We need a free-running wheel for a pool robot that rolls on the pool floor at about 0.25 m/s, under chlorinated water. Take the axle's centre line as datum. The floor lies 22 mm below it, and that fixes the rolling radius. The wheel turns on a plain acetal axle of 7 mm, between two fork cheeks that stand 22 mm apart at the axle. The fork's crown passes 22.8 mm above the axle at its closest. There is no motor, brake or seal, and sand will get into the bearing. The worst load comes when the robot is set down on the poolside full of water: 40 N on one wheel. Each robot has four, so we need 200,000 a year.

The wheel needs a bearing that runs wet and gritty without care, so I let PP run straight on the acetal axle. Over the 21 mm hub, 40 N gives 40 / (7 x 21) = 0.27 MPa, which is very little. The bore is 7.3 mm in the middle and opens slightly towards both ends, which gives it draft and leaves room for grit. The hub leaves about 0.5 mm to each cheek.

The tread is 44 mm across and 17 mm wide, with 1 mm rounds at its edges. It leaves 0.8 mm under the fork's crown. Rim and hub are some 2.5 mm thick and joined by a 2.5 mm web, so the section cools evenly. Six 6.4 mm holes pierce the web and let water through.

The wheel is injection moulded and symmetrical about its middle plane. The mould parts there, needs no slides, and the wheel fits either way round.

The model, in FreeCAD:

```python
"""Wheel."""

import math
import FreeCAD as App
import Part
from FreeCAD import Vector

WHEEL_D, WHEEL_WIDE, WHEEL_HUB, WHEEL_HOLES = 44, 17, 21, 6
AXLE_D = 7


def make_wheel():
    r, edge, hub, bore = WHEEL_D / 2, WHEEL_WIDE / 2, WHEEL_HUB / 2, AXLE_D / 2 + 0.15
    points = [(bore, 0), (r, 0), (r - 0.15, edge), (r - 2.5, edge), (r - 2.7, 1.25), (6.2, 1.25), (6, hub), (bore + 0.4, hub), (bore + 0.1, hub - 0.4)]
    profile = Part.Face(Part.makePolygon([Vector(x, 0, z) for x, z in points + points[:1]]))
    half = profile.revolve(Vector(0, 0, 0), Vector(0, 0, 1), 360)

    rim = [e for e in half.Edges if isinstance(e.Curve, Part.Circle) and e.Curve.Radius > r - 1 and e.Curve.Center.z > 1]
    half = half.makeFillet(1, rim)
    web = [e for e in half.Edges if isinstance(e.Curve, Part.Circle) and abs(e.Curve.Center.z - 1.25) < 0.01]
    half = half.makeFillet(0.8, web)

    wheel = half.fuse(half.mirror(Vector(0, 0, 0), Vector(0, 0, 1))).removeSplitter()

    holes = []
    for i in range(WHEEL_HOLES):
        a = 2 * math.pi * i / WHEEL_HOLES
        holes.append(Part.makeCylinder(3.2, WHEEL_WIDE, Vector(13 * math.cos(a), 13 * math.sin(a), -edge)))
    return wheel.cut(holes)


result = make_wheel()
Part.show(result)
```
